The spindle of a hand-turned rotary table runs in an iron body, and this part holds it in from behind: it turns with the spindle, bears on the body's oiled rear thrust face and lets the end play be set to about 0.02 mm. That thrust face is the datum, 35 mm across inside and 56 mm outside; the spindle's end, with a 16 mm bore and three M4 threads on a 26.5 mm circle, lies 0.5 mm inside it, and the body's back, on which the whole unit may lie flat, is 8 mm behind it. A cut can pull the spindle forward with 500 N, a rod must pass through to knock out a taper centre, and 2,000 are needed a year.

End play of hundredths has to be set at assembly, without shims. The plate is turned from free-cutting steel and its thrust face is ground.

Three countersunk holes take M4 screws that pull it toward the spindle. Three M4 threads between them take jack screws that push against the spindle's end. Tightened against each other across the 0.5 mm gap, they hold the plate where the play is right.

It is 54 mm across, 1 mm clear all round. Inside its chamfer it bears on a ring from 35 to 53 mm, so 500 N gives 500 / 1,244 = 0.4 MPa.

At 6 mm thick it gives the jack screws nearly eight turns of thread and stays 2 mm inside the body's back. The heads are sunk because a 4 mm cap head on top would stand out by 2 mm. The 15 mm bore passes the rod.

The part in OpenSCAD (millimetres):

```openscad
// Retaining plate.

$fn = 96;

EDGE = 0.5;  // chamfer of turned edges
RETAINER_D = 54;
RETAINER_BORE = 15;
RETAINER_T = 6;
RETAINER_CIRCLE = 26.5;
SCREW_HOLE_D = 4.5;
SINK_D = 9;
PLAIN_HOLE_D = 4;

eps = 0.01;

// The turned ring, with both outer edges chamfered.
module ring() {
    rotate_extrude()
        polygon([
            [RETAINER_BORE / 2, 0],
            [RETAINER_D / 2 - EDGE, 0],
            [RETAINER_D / 2, EDGE],
            [RETAINER_D / 2, RETAINER_T - EDGE],
            [RETAINER_D / 2 - EDGE, RETAINER_T],
            [RETAINER_BORE / 2, RETAINER_T]
        ]);
}

// A through hole with a 90 degree countersink in the top face.
module countersunk_hole() {
    sink = (SINK_D - SCREW_HOLE_D) / 2;
    translate([0, 0, -eps])
        cylinder(d = SCREW_HOLE_D, h = RETAINER_T + 2 * eps);
    translate([0, 0, RETAINER_T - sink])
        cylinder(r1 = SCREW_HOLE_D / 2, r2 = SINK_D / 2 + eps, h = sink + eps);
}

difference() {
    ring();
    for (a = [0, 120, 240]) {
        rotate([0, 0, a])
            translate([RETAINER_CIRCLE / 2, 0, 0])
                countersunk_hole();
        rotate([0, 0, a + 60])
            translate([RETAINER_CIRCLE / 2, 0, -eps])
                cylinder(d = PLAIN_HOLE_D, h = RETAINER_T + 2 * eps);
    }
}
```
